This part sets the height of a forming rack by moving a 1:50 wedge under it. A fitter turns it with a wrench and reads a dial.

Distances run along its axis from the outer face of the steel block that carries it, positive toward the wedge:
- Block: 0 to 102 mm, bore 16 mm, with a recess 30 mm across from 96 to 102 mm.
- Dial: 18 mm long, bore 16 mm, against the outer face. A 6 mm cross pin at -9 mm joins it to this part.
- Wedge: M16 x 2 thread, 30 mm long, starting at 157 mm. Behind the thread is an open window, 59 mm long.
- Travel: the start of the wedge's thread moves between 106 and 165 mm, and must be stopped at 106.
- Room between block and wedge: 15 mm round the axis.

Rolling presses on the wedge with up to 300 kN. Ignoring friction, 6 kN of that pushes this part toward the dial. Forming oil reaches everything. Yearly need: 40.

The screw has to turn without moving along its axis, in both directions of thrust. A collar turned in one with it, 28 x 10 mm, sits in the block's recess and takes the push from the wedge. The pinned dial takes the pull.

The collar's far face is at 106 mm, so it is also the wedge's stop. At 6 kN it bears on the recess with 6,000 / 371 = 16 N/mm². The weakest section between thread and collar, the 13 mm neck, sees 6,000 / 133 = 45 N/mm². C45 is ample.

The screw enters the block from the wedge's side, so everything outside the collar must pass the 16 mm bore. The shank is 15.95 mm, and the 12 mm square for the wrench is milled within it.

The M16 x 2 thread runs from 111 to 187 mm. At least 20 mm of it stays engaged over the whole travel, and its tip runs into the wedge's window. One turn raises the rack by 2 / 50 = 0.04 mm.

The model, in OpenSCAD:

```openscad
// Wedge screw.

$fn = 96;
eps = 0.01;

function size(span) = span[1] - span[0];

FIT = 0.05;
HOLDER_X = [-1100, 345];
WEDGE_X = [-1045, 255];
WEDGE_SCREW_D = 16;
WEDGE_THREAD = 30;
WEDGE_SQUARE = [12, 14];
BLOCK_X = [-1202, HOLDER_X[0]];
DIAL_L = 18;
DIAL_PIN_D = 6;
DIAL_PIN_Z = -9;
WEDGE_SCREW_THREAD = [size(BLOCK_X) + 9, WEDGE_X[0] - BLOCK_X[0] + WEDGE_THREAD];

d = WEDGE_SCREW_D;
square_across = WEDGE_SQUARE[0];
length = WEDGE_SQUARE[1];
head = -DIAL_L - length;
collar = size(BLOCK_X) - 6;
neck = WEDGE_SCREW_THREAD[0];
tip = WEDGE_SCREW_THREAD[1];

collar_d = 28;
collar_l = 10;
head_chamfer = 1;
collar_chamfer = 0.5;
tip_chamfer = 1.5;

module body() {
    shank_r = (d - FIT) / 2;
    collar_r = collar_d / 2;
    neck_r = (d - 3) / 2;

    rotate_extrude()
        polygon([
            [0, head],
            [shank_r - head_chamfer, head],
            [shank_r, head + head_chamfer],
            [shank_r, collar],
            [collar_r - collar_chamfer, collar],
            [collar_r, collar + collar_chamfer],
            [collar_r, collar + collar_l - collar_chamfer],
            [collar_r - collar_chamfer, collar + collar_l],
            [neck_r, collar + collar_l],
            [neck_r, neck],
            [d / 2, neck],
            [d / 2, tip - tip_chamfer],
            [d / 2 - tip_chamfer, tip],
            [0, tip]
        ]);
}

module flats(across, zs, count) {
    for (k = [0 : count - 1])
        rotate([0, 0, k * 360 / count])
            translate([across / 2, -across, zs[0] - eps])
                cube([across, 2 * across, size(zs) + eps]);
}

difference() {
    body();
    flats(square_across, [head, -DIAL_L], 4);
    translate([0, 0, DIAL_PIN_Z])
        rotate([0, 90, 0])
            cylinder(d = DIAL_PIN_D, h = d + 2 * eps, center = true);
}
```
